The first reduction in a small gearmotor turns the drive through 90 degrees and slows it 3:1, from 9,600 rpm. Design the gear that does this and passes the motion on.

Datum: a fixed 2 mm steel pin, heights from the motor's axis, which crosses the pin's line.
- Motor pinion: 10 teeth, module 0.5, tips 6.3 mm and roots 4.05 mm across, lying 4.95 to 10.15 mm from the pin.
- Next gear: 30 teeth, module 0.5, shift −0.2, driven 2:1, 11.25 mm from the pin, from −1.2 to 0.4 mm, floating 0.15 mm on an axle that floats 0.15 mm too.
- On that same line an axle hub, 4.4 mm across, passes below.
- Thrust boss, 4.3 mm across, at −4.6 mm; the mesh pushes this way, so play must be small.
- Another gear on the pin starts at 3.6 mm and needs support from below, with 0.15 mm of float.
- Motor stall torque 2.5 mN m.
- Greased, indoors; 16,000 a year.

Load is slight: 2.5 mN m / 2.5 mm = 1 N at the teeth. Keeping the crown square to the pinion matters more.

Thirty face teeth, 1.2 mm high, stand on a disc 16.4 mm across. Their tips clear the pinion's roots by 0.125 mm, and the pinion's tips clear the disc by 0.2 mm. With 0.1 mm of play in the bore, a gear ending at its own pinion would be 5.1 mm long and tip by 0.16 mm at the rim, enough to bottom the teeth. A hub brings the length to 8 mm and the tipping to 0.10 mm. The hub also supports the gear above.

The disc's back runs 0.05 mm from its boss, so the mesh can open by no more than that along the pin. The 15-tooth output pinion rises to 0.55 mm and covers its mate to within 0.2 mm, even with both floats at their end.

One acetal moulding forms both sets of teeth, with the gate in a well in the back.

The part in FreeCAD (millimetres):

```python
"""Crown gear. Its long hub keeps it square on the pin and carries the third gear."""

import math
import FreeCAD as App
import Part
from FreeCAD import Vector

DRAFT = 1
LEAD_IN = 0.3
SLIP = 0.1  # lets a gear or the axle turn
PIN_D = 2
MODULE = 0.5
PRESSURE_ANGLE = 20
CROWN_TEETH = 30
PINION_TEETH = 15
TOOTH_FORMS = {PINION_TEETH: (0.2, 1.1, 1.35)}
ROOT_ROUND = 0.15  # least height of the round between two flanks; it reaches the base circle where that is higher
GEAR_BORE = PIN_D + SLIP
GEAR_HUB_D = 4.4
END_FLOAT = 0.15
CROWN_R = 8.2
CROWN_Z = (-4.55, -3.35, -2.15)  # back, root, tip
CROWN_TOOTH = [(7.2, 0.9, 0.33), (8.1, 1.4, 0.2)]  # at its inner and outer end: radius, width at root and tip
SECOND_Z = (-1.2, 0.4)
THIRD_Z = (3.6, 4.9)
GATE_WELL = (1.8, 0.4)  # keeps a torn gate under the gear's face
GATE_X = 3.5  # outside the thrust faces


def tan(degrees):
    return math.tan(math.radians(degrees))


def polar(radius, degrees):
    return Vector(radius * math.cos(math.radians(degrees)), radius * math.sin(math.radians(degrees)), 0)


def post(d, start, end, draft=DRAFT):
    """A round boss or core pin along z, d across at its start and drafted toward its end."""
    length = abs(end - start)
    return Part.makeCone(d / 2, d / 2 - length * tan(draft), length, Vector(0, 0, start), Vector(0, 0, end - start))


def rod(d, start, end):
    return Part.makeCylinder(d / 2, abs(end - start), Vector(0, 0, min(start, end)))


def mouth(d, z, way):
    """The lead-in of a hole that runs from z toward way."""
    return Part.makeCone(d / 2 + LEAD_IN, d / 2 - LEAD_IN, 2 * LEAD_IN, Vector(0, 0, z), Vector(0, 0, way))


def gear_outline(teeth):
    """An involute spur gear with round roots and a tooth on +x."""
    (shift, addendum, dedendum), angle = TOOTH_FORMS[teeth], math.radians(PRESSURE_ANGLE)
    pitch = MODULE * teeth / 2
    base, root, tip = pitch * math.cos(angle), pitch + MODULE * (shift - dedendum), pitch + MODULE * (shift + addendum)
    thickness = MODULE * (math.pi / 2 + 2 * shift * math.tan(angle))

    def half_tooth(r):
        roll = math.acos(min(base / r, 1))
        return math.degrees(thickness / 2 / pitch + math.tan(angle) - angle - math.tan(roll) + roll)

    start, step = max(base, root + ROOT_ROUND), 360 / teeth
    flank = (start, (2 * start + tip) / 3, tip)
    edges = []
    for k in range(teeth):
        rising = [polar(r, k * step - half_tooth(r)) for r in flank]
        falling = [polar(r, k * step + half_tooth(r)) for r in reversed(flank)]
        next_start = polar(start, (k + 1) * step - half_tooth(start))
        edges += [
            Part.Arc(*rising).toShape(),
            Part.Arc(rising[-1], polar(tip, k * step), falling[0]).toShape(),
            Part.Arc(*falling).toShape(),
            Part.Arc(falling[-1], polar(root, (k + 0.5) * step), next_start).toShape(),
        ]
    return Part.Face(Part.Wire(edges))


def toothed(teeth, low, high):
    return gear_outline(teeth).extrude(Vector(0, 0, high - low)).translated(Vector(0, 0, low))


def gate_well(way=1):
    """The dimple round a pin gate, sunk toward way."""
    return post(GATE_WELL[0], 0, way * GATE_WELL[1], 20 * DRAFT)


back, root, tip = CROWN_Z
pinion_top, top = SECOND_Z[1] + END_FLOAT, THIRD_Z[0] - END_FLOAT

sections = []
for radius, foot, land in CROWN_TOOTH:
    corners = [(-foot / 2, root), (foot / 2, root), (land / 2, tip), (-land / 2, tip)]
    points = [Vector(radius, y, z) for y, z in corners]
    sections.append(Part.makePolygon(points + points[:1]))
tooth = Part.makeLoft(sections, True, True)

crown = rod(2 * CROWN_R, back, root)
crown = crown.fuse([tooth.rotated(Vector(0, 0, 0), Vector(0, 0, 1), k * 360 / CROWN_TEETH) for k in range(CROWN_TEETH)])
crown = crown.fuse(toothed(PINION_TEETH, root, pinion_top))
crown = crown.fuse(post(GEAR_HUB_D, pinion_top, top))
crown = crown.cut(rod(GEAR_BORE, back, top))
crown = crown.cut(mouth(GEAR_BORE, back, 1))
crown = crown.cut(gate_well().translated(Vector(GATE_X, 0, back)))

result = crown
Part.show(result)
```
